- Closes one end of a level vacuum drum and carries a pressure gauge, which watches the pump while it is regenerated.
- Datum: the drum's axis and its sawn end. The drum is 203.2 outside and 193.6 inside.
- The gauge screws in from outside with an M10 × 1 thread, 10 long, and seals with a ring under its shoulder. It is up to 38 across and stands out 90, level.
- An upright hoist column, 83 across, stands in the way: its axis is 74 beyond the drum's end and 57 to the rear of the drum's axis.
- High vacuum inside, room air at 1 bar outside.
- 20 a year, one for each machine.

On the drum's axis the gauge would hit the hoist column. The column's front lies 57 − 41.5 = 15.5 behind the axis, and the gauge's radius is 19. I move the hole 45 toward the front, which leaves about 42 between gauge and column.

The disc is 10 thick in all, as long as the gauge's thread, so every turn is used and nothing sticks out into the drum. Strength alone would need less: 1 bar on a plate of 96.8 radius gives 1.24 × 0.1 × 96.8² / 10² = 12 MPa, and perhaps double that at the hole.

Half of the thickness is a spigot of 193.3, which centres the disc in the drum with 0.15 all round. The outer half is 203.2 across, flush with the drum, so the weld runs round an even seam.

It is turned from 304L, which suits welding and vacuum, then drilled and tapped. Disc and drum are electropolished before they are welded: afterwards the acid would stay in the 0.15 gap behind the seam, which opens into the vacuum. The finished seam is only brushed, from outside.

The part in OpenSCAD (millimetres):

```openscad
// Drum gauge end.
// Carries the gauge that watches the pump while it is regenerated.

$fn = 256;

DRUM_D = 203.2;
DRUM_WALL = 4.8;
DRUM_GAUGE_AT = [-45, 0];

DRUM_BORE = DRUM_D - 2 * DRUM_WALL;
DRUM_END_T = 5;

eps = 0.01;

module drum_end() {
    rotate_extrude()
        polygon([
            [0, -DRUM_END_T],
            [(DRUM_BORE - 0.3) / 2, -DRUM_END_T],
            [(DRUM_BORE - 0.3) / 2, 0],
            [DRUM_D / 2, 0],
            [DRUM_D / 2, DRUM_END_T],
            [0, DRUM_END_T]
        ]);
}

module drum_gauge_end() {
    difference() {
        drum_end();
        translate([DRUM_GAUGE_AT[0], DRUM_GAUGE_AT[1], -DRUM_END_T - eps])
            cylinder(d = 10, h = 2 * DRUM_END_T + 2 * eps);  // M10 x 1
    }
}

drum_gauge_end();
```
